Each of a dispensing robot's three axes is pulled by an open toothed belt (HTD, 3 mm pitch, 15 mm wide), whose two ends meet at the carriage and are held there by this part, with up to 199 N of pull; that makes 900 a year. Take as datum the carriage's underside above the loop's centreline, with x along the belt and z up: the held strand's pitch line is at y 9.55 and its middle at z −12.5, the returning strand's teeth reach y −8, the housing's floor is at z −25.5 and the nearest guide block starts at y 13. The carriage has M3 screws at x ±14, y 2, reaching 7 mm below its underside, and a 34 x 24.8 mm pressure plate with M3 threads 18 x 19 mm apart bears on the belt's back.

The belt is held by its teeth, not by friction alone. The face has eleven grooves at 3 mm pitch, enough for five teeth of each end and one over at the joint. At 199 N that is 40 N a tooth.

The part is milled from 6061-T6 flat bar. The grooved band is 15.5 mm wide and stands 1.5 mm proud of the face round it. The grooves are 1.3 mm deep, so the cutter runs straight out on both sides.

Four through holes straddle the 15 mm belt and let the screws come from inside the loop. The body is 12.5 mm thick. Its back is 4.7 mm from the returning teeth, which leaves 1.7 mm past M3 cap heads.

It is 25 mm high, 0.5 mm clear of the floor. The pull acts 12.5 mm below the carriage: 199 x 12.5 / 28 = 89 N on a mounting screw, in 7 mm of thread.

The model, in CadQuery:

```python
"""Belt clamp. Hangs under the carriage, inside the belt's loop; its grooves take five teeth of each of the belt's ends.

Here z is measured from the housing's back, so the carriage's underside is at z 29.5."""

import math
import cadquery as cq

THREAD_PITCH = {3: 0.5, 4: 0.7, 5: 0.8, 6: 1.0, 8: 1.25}  # ISO metric coarse
CLEARANCE = {3: 3.4, 4: 4.5, 5: 5.5, 6: 6.6, 8: 9}  # ISO 273 medium
RAIL_SEAT = 16.5
RAIL_12 = dict(w=12, h=8, pitch=25, length=390, holes=15, top=13, gap=3, block=(34.7, 27), pattern=(15, 20), deep=3.5)  # MGN12C
PLATE_Z = RAIL_SEAT + RAIL_12["top"]  # underside of the carriages
BELT_PITCH = 3
PULLEY_TEETH = 20
BELT_Z = 17
BELT_LAND = 0.38
PITCH_R = PULLEY_TEETH * BELT_PITCH / (2 * math.pi)
CLAMP_L, CLAMP_T, CLAMP_H, CLAMP_BAND, CLAMP_RELIEF, GROOVE = 34, 12.5, 25, 15.5, 1.5, (2, 1.3)
CLAMP_SCREWS = (18, 19)
CLAMP_MOUNT_X = 14
CLAMP_MOUNT_Y = 2
CLAMP_FACE, CLAMP_GROOVES = PITCH_R - BELT_LAND, CLAMP_L // BELT_PITCH
BOTH = (-1, 1)


def tapped(body, points, size, engaged):
    """A blind thread for a screw that goes in by the engaged length, and its deeper core hole."""
    pitch = THREAD_PITCH[size]
    return (
        body.pushPoints(points)
        .hole(size, engaged + 1.5 * pitch)
        .pushPoints(points)
        .hole(size - pitch, engaged + 3.5 * pitch)
    )


back = CLAMP_FACE - CLAMP_T
band = cq.Workplane("XY", origin=(0, back, BELT_Z)).box(CLAMP_L, CLAMP_T, CLAMP_BAND, centered=(True, False, True))
grooves = (
    cq.Workplane("XY", origin=(0, CLAMP_FACE, BELT_Z))
    .rarray(BELT_PITCH, 1, CLAMP_GROOVES, 1)
    .box(GROOVE[0], 2 * GROOVE[1], CLAMP_BAND)
)
clamp = (
    cq.Workplane("XY", origin=(0, back, PLATE_Z - CLAMP_H))
    .box(CLAMP_L, CLAMP_T - CLAMP_RELIEF, CLAMP_H, centered=(True, False, False))
    .union(band)
    .cut(grooves)
    .copyWorkplane(cq.Workplane("XZ", origin=(0, back, BELT_Z)))
    .rect(*CLAMP_SCREWS, forConstruction=True)
    .vertices()
    .hole(CLEARANCE[3])
)
clamp = tapped(
    clamp.copyWorkplane(cq.Workplane("XY", origin=(0, 0, PLATE_Z))),
    [(s * CLAMP_MOUNT_X, CLAMP_MOUNT_Y) for s in BOTH],
    3,
    7,
)

result = clamp
```
